The wrist of a handling robot swings in a fork and carries the drive that spins the tool. Origin: wrist centre; x forward to the tool, y left along the swing axis.

Requirements:
- Left face y = 48: reducer output with a 50 mm spigot, twelve M4 on 66 mm and a 4 mm dowel on the same circle, straight ahead of the axis, delivering 204 N m peak.
- Right face y = -48, and an inner face at x = 48: two like bearing cartridges, 36 mm nose, four M4 on 48 mm. Each carries a mitre gear of 30 mm pitch diameter; the gears' axes cross at the origin, and they run in grease.
- Facing forward at x = 112: a 90 mm reducer ring, eight M4 on 81 mm, followed by a 70 × 90 × 10 mm seal ending at x = 146.
- The fork gap is 102 mm wide and 144 mm deep behind the axis; swing is ±125°.
- For setting zero, a 6 mm pin comes through the fork's right cheek, 43.3 mm ahead of the swing axis and 25 mm above it. An 8 mm blade, pinned to the tool flange's dowel hole, enters the top of the nose from the front.
- Grease must be renewable from outside and have air to expand into.
- 300 a year, in warm mist.

Two drives meet here at a right angle in a grease bath, so the housing is a closed box. Apart from two small grease ports, it is open only to the right and to the front. A cored A356 sand casting forms the gear case in one piece and keeps weight off the end of the arm.

The side faces are 96 mm apart, 3 mm clear of the fork each side. On the left, twelve M4 screws share the peak torque: 204 / 0.033 / 12 = 515 N each. The forward bore is 90 mm for both reducer ring and seal, so one tool position finishes both seats.

A hump above the gears holds a cored air chamber for the grease. It stays within the radius that the fork leaves free. At the upper end of the swing its shoulders pass between the fork's cheeks, so its half width at x = 112 is 48 mm, which leaves about 3 mm each side. With 51 mm there, the shoulders would stand 50.6 mm from the middle near x = 108 and pass with only about 0.4 mm each side, less than two sand castings vary. The filler opens into this chamber and the drain into the bottom of the gear case, both M10 × 1. The rear is rounded to 52 mm so that it can swing. A slot for the reducer's dowel is close across and free along the radius, so the spigot alone centres the joint.

The part in FreeCAD (millimetres):

```python
"""Wrist housing."""

import math

import FreeCAD as App
import Part
from FreeCAD import Vector

X, Y, Z = Vector(1, 0, 0), Vector(0, 1, 0), Vector(0, 0, 1)


def polar(r, angle, at=(0, 0)):
    return at[0] + r * math.cos(math.radians(angle)), at[1] + r * math.sin(math.radians(angle))


def ring(m, pcd, count, start=0):
    """Screws of size m, at points of a face."""
    return m, [polar(pcd / 2, start + 360 * k / count) for k in range(count)]


def plane(origin, normal, x=None):
    """A face: its Z points out of the metal."""
    if x is None:
        x = Y if abs(normal.x) > 0.9 else X
    return App.Placement(Vector(*origin), App.Rotation(x, normal.cross(x), normal, "ZXY"))


def turned(on, angle, out=0):
    """The same face."""
    return on * App.Placement(Vector(*polar(out, angle), 0), App.Rotation(Z, angle))


def oblong(x0, x1, y0, y1, r):
    """The four corner circles of a rounded rectangle."""
    return [(x1 - r, y0 + r, r), (x1 - r, y1 - r, r), (x0 + r, y1 - r, r), (x0 + r, y0 + r, r)]


def inset(circles, by):
    return [(x, y, r - by) for x, y, r in circles]


STOCK, DRAFT = 3, 1.5  # on machined faces of castings; degrees
LEAD = 0.5  # lead-in of seats and pilots
PLAY = 0.03
PILOT = 3  # depth of a pilot's recess
PLUG = 10
DOWEL_HOLE = {4: 5, 6: 7, 8: 10}
DOWEL_FLOAT, SLOT_SPARE = 0.5, 1  # each way along a dowel's slot, and under its end
ZERO_WIDTH, ZERO_LENGTH, ZERO_DEPTH = 8, 20, 8  # an 8 mm blade, pinned to the tool flange's dowel hole, enters the nose's notch only at the tool's zero
WAVE_SPIGOT_D = 50
WAVE_OUTPUT_BOLTS = ring(4, 66, 12, 15)
WAVE_20_D = 90
WAVE_20_CASE_BOLTS = ring(4, 81, 8, 22.5)
WAVE_DOWEL = ring(4, 66, 1)
J5_ZERO = ring(6, 100, 1, 30)
WRIST_SIDE, WRIST_R, WRIST_BOSS_D, WRIST_FRONT, WRIST_NOSE_R = 48, 52, 86, 146, 55
WRIST_ROWS = [(-60, 49, 49, 44, 9), (0, 51, 51, 44, 9), (25, 53, 76, 44, 11), (50, 55, 98, 45, 16), (90, 56, 104, 48, 36), (112, 54, 78, 48, 48), (126, 52, 52, 52, 50)]  # along, under, over, half width, corner; up to 112 the shoulders swing between the fork's cheeks
HUMP_ROOMS, HUMP_ROOM_HALF = ([(54, 64, 20), (80, 67, 23)], [(14, 26, 9), (50, 62, 12)]), 26  # air over the gears' grease
WRIST_NOSE, GEAR_CASE, CARTRIDGE_ROOM_D, J6_SEAT = 114, 31, 70, 112
WRIST_FILLER, FILLER_SPOT_D = (86, -42, 72), 28
WRIST_DRAIN = (-5, 0, -51)
WRIST_PORT_DEPTHS = (15, 20)  # the drain opens into the gears' case, the filler into the air chamber
CARTRIDGE_NOSE_D = 36
CARTRIDGE_BOLTS = ring(4, 48, 4, 45)
LEAN = math.radians(DRAFT)
WRIST_LEFT, WRIST_RIGHT = plane((0, WRIST_SIDE, 0), Y), plane((0, -WRIST_SIDE, 0), -Y)
WRIST_FACE, J6_RING, J6_CARTRIDGE = (plane((x, 0, 0), X) for x in (WRIST_FRONT, J6_SEAT, WRIST_SIDE))
WRIST_PORTS = [plane(WRIST_DRAIN, -Z), plane(WRIST_FILLER, -Y)]
NOSE_ZERO = turned(WRIST_FACE, 90, WRIST_NOSE_R - 7)


def placed(shape, on):
    return shape.transformed(on.toMatrix())


def flipped(on):
    """The same face, seen from its other side."""
    return on * App.Placement(Vector(), App.Rotation(X, 180))


def on_ray(on, pattern):
    """The face at a dowel, with its x pointing away from the axis."""
    (x, y), = pattern[1]
    return turned(on, math.degrees(math.atan2(y, x)), math.hypot(x, y))


def polygon(points):
    """A wire through corners (x, y); a third number rounds the corner."""
    marks = []
    for before, (x, y, *size), after in zip(points[-1:] + points[:-1], points, points[1:] + points[:1]):
        at, size = Vector(x, y, 0), size[0] if size else 0
        if not size:
            marks.append((at, None, at))
            continue
        back = (Vector(*before[:2], 0) - at).normalize()
        on = (Vector(*after[:2], 0) - at).normalize()
        half = back.getAngle(on) / 2
        run = size / math.tan(half)
        middle = at + (back + on).normalize() * (size / math.sin(half) - size)
        marks.append((at + back * run, middle, at + on * run))
    edges = []
    for (start, middle, end), (following, *_) in zip(marks, marks[1:] + marks[:1]):
        if middle is not None:
            edges.append(Part.Arc(start, middle, end).toShape())
        edges.append(Part.LineSegment(end, following).toShape())
    return Part.Wire(edges)


def outline(circles):
    """The band laid anticlockwise round circles (x, y, r)."""
    pairs = list(zip(circles, circles[1:] + circles[:1]))
    ways = [math.degrees(math.atan2(b[1] - a[1], b[0] - a[0]) - math.acos((a[2] - b[2]) / math.dist(a[:2], b[:2]))) for a, b in pairs]
    edges = []
    for (a, b), arrive, leave in zip(pairs, ways[-1:] + ways[:-1], ways):
        sweep = (leave - arrive) % 360
        edges.append(Part.Arc(*(Vector(*polar(a[2], arrive + sweep * k / 2, a), 0) for k in range(3))).toShape())
        edges.append(Part.LineSegment(Vector(*polar(a[2], leave, a), 0), Vector(*polar(b[2], leave, b), 0)).toShape())
    return Part.Wire(edges)


def turn(on, profile):
    """Revolves a profile of (r, z) about the normal of a face."""
    upright = on * App.Placement(Vector(), App.Rotation(X, 90))
    return placed(Part.Face(polygon(profile)), upright).revolve(on.Base, on.Rotation.multVec(Z), 360)


def slab(on, circles, height):
    return placed(Part.Face(outline(circles)).extrude(Vector(0, 0, height)), on)


def disc(on, d, z0, z1, at=(0, 0)):
    return placed(Part.makeCylinder(d / 2, z1 - z0, Vector(at[0], at[1], z0)), on)


def drill(on, points, d, depth):
    return Part.Compound([disc(on, d, -depth, 0, at) for at in points])


def tap(on, pattern, depth):
    m, points = pattern
    return drill(on, points, m, depth)


def skim(on, d, stock=STOCK + 1):
    """Machines a round face."""
    return disc(on, d, 0, stock)


def seat(on, d, depth):
    """A fitting bore with its lead-in."""
    return turn(on, [(0, 1), (0, -depth), (d / 2, -depth), (d / 2, -LEAD), (d / 2 + LEAD, 0), (d / 2 + LEAD, 1)])


def dowel_hole(on, pattern, spare=0):
    m, points = pattern
    return drill(on, points, m, DOWEL_HOLE[m] + spare)


def dowel_slot(on, pattern):
    """The pilot centres a joint and the dowel only clocks it: its slot is close across and free along the radius."""
    m = pattern[0]
    into, ends = flipped(on_ray(on, pattern)), [(side * DOWEL_FLOAT, 0, (m + PLAY) / 2) for side in (-1, 1)]
    lead = Part.makeLoft([outline(inset(ends, -LEAD)), outline(ends).translated(Vector(0, 0, LEAD))], True, True)
    return [slab(into, ends, DOWEL_HOLE[m] + SLOT_SPARE), placed(lead, into)]


def zero_notch(on, depth=ZERO_DEPTH):
    r = ZERO_WIDTH / 2
    return slab(flipped(on), [(r, 0, r), (ZERO_LENGTH - r, 0, r)], depth)


def flow(rows, at, draft=DRAFT):
    """A smooth solid through rows (along, a0, a1, b0, b1, corner) on the X, Y and Z of a plane; its sides lean in from b = 0, the parting."""
    rates = [[(v - u) / (b[0] - a[0]) for u, v in zip(a, b)] for a, b in zip(rows, rows[1:])]
    slopes = [rates[0], *([2 * p * q / (p + q) if p * q > 0 else 0 for p, q in zip(a, b)] for a, b in zip(rates, rates[1:])), rates[-1]]
    count, lean, sections = 2 * len(rows), math.tan(math.radians(draft)), []
    for i in range(count + 1):
        s = rows[0][0] + (rows[-1][0] - rows[0][0]) * i / count
        k = max(j for j in range(len(rows) - 1) if rows[j][0] <= s)
        h = rows[k + 1][0] - rows[k][0]
        t = (s - rows[k][0]) / h
        _, a0, a1, b0, b1, r = [(1 + 2 * t) * (1 - t) ** 2 * a + t * (1 - t) ** 2 * h * p + t * t * (3 - 2 * t) * b + t * t * (t - 1) * h * q
                                for a, b, p, q in zip(rows[k], rows[k + 1], slopes[k], slopes[k + 1])]
        r0, r1 = min(r, -b0 - 1), min(r, b1 - 1)
        shape = polygon([(a1, 0), (a1 - b1 * lean, b1, r1), (a0 + b1 * lean, b1, r1), (a0, 0), (a0 - b0 * lean, b0, r0), (a1 + b0 * lean, b0, r0)])
        sections.append(placed(shape, at * plane((s, 0, 0), X)))
    return Part.makeLoft(sections, True, False, False, 8)


def round_end(x, r, half):
    """The waste that rounds the end of a link about the y axis through x, with draft to both sides."""
    waste = Part.makeBox(2 * r, 2 * half, 3 * r, Vector(x, -half, -1.5 * r))
    edge = r - (half + 1) * math.tan(LEAN)
    return waste.cut(turn(plane((x, 0, 0), Y, -X), [(0, -half - 1), (edge, -half - 1), (r, 0), (edge, half + 1), (0, half + 1)]))


ALONG_X = plane((0, 0, 0), Y)


def wrist_skin():
    skin = flow([(-x, -over, under, -b, b, r) for x, under, over, b, r in WRIST_ROWS[::-1]], ALONG_X)
    skin = skin.cut(round_end(0, WRIST_R, WRIST_SIDE))
    skin = skin.mirror(Vector(), X)
    for on in (WRIST_LEFT, WRIST_RIGHT):
        skin = skin.fuse(turn(on, [(0, -12), (WRIST_BOSS_D / 2 + 0.5, -12), (WRIST_BOSS_D / 2, STOCK), (0, STOCK)]))
    nose = turn(plane((0, 0, 0), X, Z), [(0, WRIST_NOSE - 12), (WRIST_NOSE_R - 9, WRIST_NOSE - 12), (WRIST_NOSE_R, WRIST_NOSE + 4, 16), (WRIST_NOSE_R, WRIST_FRONT - 3, 3), (WRIST_NOSE_R - 6, WRIST_FRONT + STOCK), (0, WRIST_FRONT + STOCK)])
    return skin.fuse(nose)


def wrist_room():
    room = slab(plane((0, GEAR_CASE, 0), -Y), oblong(-40, GEAR_CASE, -40, 40, 28), 2 * GEAR_CASE)
    room = room.makeFillet(5, [e for e in room.Edges if abs(e.CenterOfMass.y) > GEAR_CASE - 0.001])
    for circles in HUMP_ROOMS:
        room = room.fuse(slab(plane((0, HUMP_ROOM_HALF, 0), -Y), circles, 2 * HUMP_ROOM_HALF))
    bore = CARTRIDGE_NOSE_D / 2 - STOCK
    room = room.fuse(disc(WRIST_RIGHT, 2 * bore, -WRIST_SIDE, 10))
    room = room.fuse(turn(plane((0, 0, 0), X), [(0, 0), (bore, 0), (bore, WRIST_SIDE + STOCK), (CARTRIDGE_ROOM_D / 2 - STOCK, WRIST_SIDE + STOCK), (CARTRIDGE_ROOM_D / 2 - STOCK, J6_SEAT + STOCK),
                                                (WAVE_20_D / 2 - STOCK, J6_SEAT + STOCK), (WAVE_20_D / 2 - STOCK, WRIST_FRONT + 10), (0, WRIST_FRONT + 10)]))
    return room.removeSplitter()


cuts = [wrist_room()]
for on in (WRIST_LEFT, WRIST_RIGHT):
    cuts.append(skim(on, WRIST_BOSS_D + 4))
cuts.append(skim(WRIST_FACE, 2 * WRIST_NOSE_R + 4))
cuts.append(seat(WRIST_LEFT, WAVE_SPIGOT_D, PILOT + 1))
cuts.append(tap(WRIST_LEFT, WAVE_OUTPUT_BOLTS, 11))
cuts.extend(dowel_slot(WRIST_LEFT, WAVE_DOWEL))
cuts.append(dowel_hole(WRIST_RIGHT, J5_ZERO, STOCK))
cuts.append(zero_notch(NOSE_ZERO))
cuts.append(skim(WRIST_PORTS[1], FILLER_SPOT_D, stock=10))
cuts.append(seat(WRIST_FACE, WAVE_20_D, WRIST_FRONT - J6_SEAT))
cuts.append(drill(J6_RING, [(0, 0)], CARTRIDGE_ROOM_D, J6_SEAT - WRIST_SIDE))
cuts.append(tap(J6_RING, WAVE_20_CASE_BOLTS, 10))
for on in (WRIST_RIGHT, J6_CARTRIDGE):
    cuts.append(seat(on, CARTRIDGE_NOSE_D, WRIST_SIDE - GEAR_CASE + 6))
    cuts.append(tap(on, CARTRIDGE_BOLTS, 12))
for on, depth in zip(WRIST_PORTS, WRIST_PORT_DEPTHS):
    cuts.append(disc(on, PLUG, 1 - depth, 1))

wrist = wrist_skin()
for cut in cuts:
    wrist = wrist.cut(cut)

result = wrist.removeSplitter()
Part.show(result)
```
